Design the support between a box beam and the flat rail on which a robot's carriage rolls. Datum: the beam's top face, and its inner side face; y runs outward.

The rail is 60 mm wide and 20 mm thick, and covers y = 6 to 66. Its M12 screws lie at y = 23, in two groups of six: 25 mm from each end and from the middle of the support, 173 mm apart. Rollers of 47 mm diameter run above and below the rail from y = 42 to 66. The worst one presses down with up to 11 kN. A sensor passes inside the rail, 65 mm above the beam.

The rail must lie straight and at one height over a welded frame 3,660 mm long, which two supports of 1,830 mm cover end to end. Expect chips and oil. Quantity: 800 a year.

Accuracy decides the process. Welding bends the frame, so the seat is an S235 bar that is welded on first and milled afterwards, with the frame as one piece.

Its ledge is 55 mm above the beam: 47 mm for the lower roller and 8 mm of air beneath it. The ledge ends at y = 36, 6 mm short of the rollers. A shoulder 10 mm wide and 5 mm high stands at the rail's inner edge and sets it straight; its top, at 60 mm, stays 5 mm under the sensor.

The roller's load acts at y = 54, outside the ledge, so it tries to tip the rail over the edge. The screw side must hold 11×18/13 = 15 kN, which one M12 can carry. Twelve threads, 22 mm deep, follow the rail's holes, with the tap drill running deeper.

CAD program (FreeCAD, mm):

```python
"""Rail seat. z = 0 is the floor and y = 0 the middle of the track; the beam's top face lies at z = 235, and its inner side face at y = 265."""

import FreeCAD as App
import Part
from FreeCAD import Vector

MODULE = 1830
BEAM_H = 160
BEAM_Z = 155
BEAM_TOP = BEAM_Z + BEAM_H / 2
SEAT_IN, SEAT_OUT, SEAT_TOP = 261, 301, 295  # on 6 mm fillet welds; the lower rollers pass 6 mm from seat and weld, and 8 mm above the beam
RAIL_IN = 271
RAIL_Z = 290
RAIL_SCREW_Y, RAIL_SCREW_END, RAIL_SCREW_PITCH = 288, 25, 173
PITCH = {3: 0.5, 4: 0.7, 5: 0.8, 6: 1, 8: 1.25, 10: 1.5, 12: 1.75, 16: 2, 20: 2.5}
TAP_DRILL = {3: 2.5, 4: 3.3, 5: 4.2, 6: 5, 8: 6.8, 10: 8.5, 12: 10.2, 16: 14, 20: 17.5}


def tapped(m, start, end, spots):
    """Blind threads, with the tap drill three pitches deeper."""
    down = Vector(0, 0, -1)
    holes = []
    for x, y in spots:
        thread = Part.makeCylinder(m / 2, start - end, Vector(x, y, start), down)
        drill = Part.makeCylinder(TAP_DRILL[m] / 2, 3 * PITCH[m], Vector(x, y, end), down)
        holes.append(thread.fuse(drill))
    return holes


def rail_screws(length=MODULE):
    """Six in each half module, so that every rail is held down close to both its ends."""
    return [((half * MODULE - length) / 2 + RAIL_SCREW_END + k * RAIL_SCREW_PITCH, RAIL_SCREW_Y) for half in range(round(2 * length / MODULE)) for k in range(6)]


RAIL_LEDGE = [(SEAT_OUT, BEAM_TOP), (SEAT_OUT, RAIL_Z), (RAIL_IN, RAIL_Z), (RAIL_IN, SEAT_TOP)]

profile = RAIL_LEDGE + [(SEAT_IN, SEAT_TOP), (SEAT_IN, BEAM_TOP)]
points = [Vector(-MODULE / 2, y, z) for y, z in profile]
part = Part.Face(Part.makePolygon(points + points[:1])).extrude(Vector(MODULE, 0, 0))
part = part.cut(tapped(12, RAIL_Z, RAIL_Z - 22, rail_screws()))

result = part
Part.show(result)
```
